- Moving plate of a spring-applied holding brake. Springs push it onto a friction disc; a magnet pulls it back.
- Datum: the magnet's pole face and the shaft axis.
- Magnet: ring poles 26 to 39 mm and 59 to 77 mm across. The plate travels 0.15 mm.
- Six springs, 384 N together, on a 68 mm circle, 60° apart, with each spacer midway between two of them.
- Friction disc on the far side, lining 47 to 60 mm across; it puts 3.6 N m on the plate.
- Three fixed spacers, 7 mm thick, on the 68 mm circle, 120° apart, must guide the plate and stop it turning, with at most 0.3° of play each way.
- A 21.4 mm shaft passes through; the housing wall is 80 mm across.
- 12,000 a year.

The plate closes the magnet's circuit, so it is soft steel, S235. It is flat with one outline, which suits stamping. Grinding both faces then keeps the 0.15 mm gap even.

Its 77 mm outside and 26 mm bore match the poles. At 4.5 mm thick it offers 2π × 19.5 × 4.5 = 551 mm² at the inner pole's edge, against 664 mm² of pole. The flux there is a fifth denser than in the pole, which I accept for a lighter plate.

Three notches, open at the rim, ride on the spacers. They are 7.25 mm wide. The 0.125 mm a side lets the plate slide freely and gives 0.21° of play at a radius of 34 mm. The torque puts 3.6 / 0.034 = 106 N on the three notches together.

The model, in FreeCAD:

```python
"""Armature. Three notches ride on the spacers.

z = 0 is the plate's face toward the magnet, 0.15 mm from the pole face while the brake holds.
"""

import FreeCAD as App
import Part
from FreeCAD import Vector

brake_d = 77
brake_bore = 26
brake_pcd = 68
armature_t = 4.5
spacer_d, guide_play = 7, 0.25

notch_d, armature_notches = spacer_d + guide_play, (0, 120, 240)

armature = Part.makeCylinder(brake_d / 2, armature_t)
armature = armature.cut(Part.makeCylinder(brake_bore / 2, armature_t))

# round at the spacer, open past the rim
r = notch_d / 2
x_in, x_out = brake_pcd / 2, brake_pcd / 2 + 8
a, b = Vector(x_in, r, 0), Vector(x_in, -r, 0)
c, d = Vector(x_out, -r, 0), Vector(x_out, r, 0)
profile = Part.Wire([
    Part.Arc(a, Vector(x_in - r, 0, 0), b).toShape(),
    Part.LineSegment(b, c).toShape(),
    Part.LineSegment(c, d).toShape(),
    Part.LineSegment(d, a).toShape(),
])
notch = Part.Face(profile).extrude(Vector(0, 0, armature_t))

for angle in armature_notches:
    armature = armature.cut(notch.rotated(Vector(0, 0, 0), Vector(0, 0, 1), angle))

result = armature
Part.show(result)
```
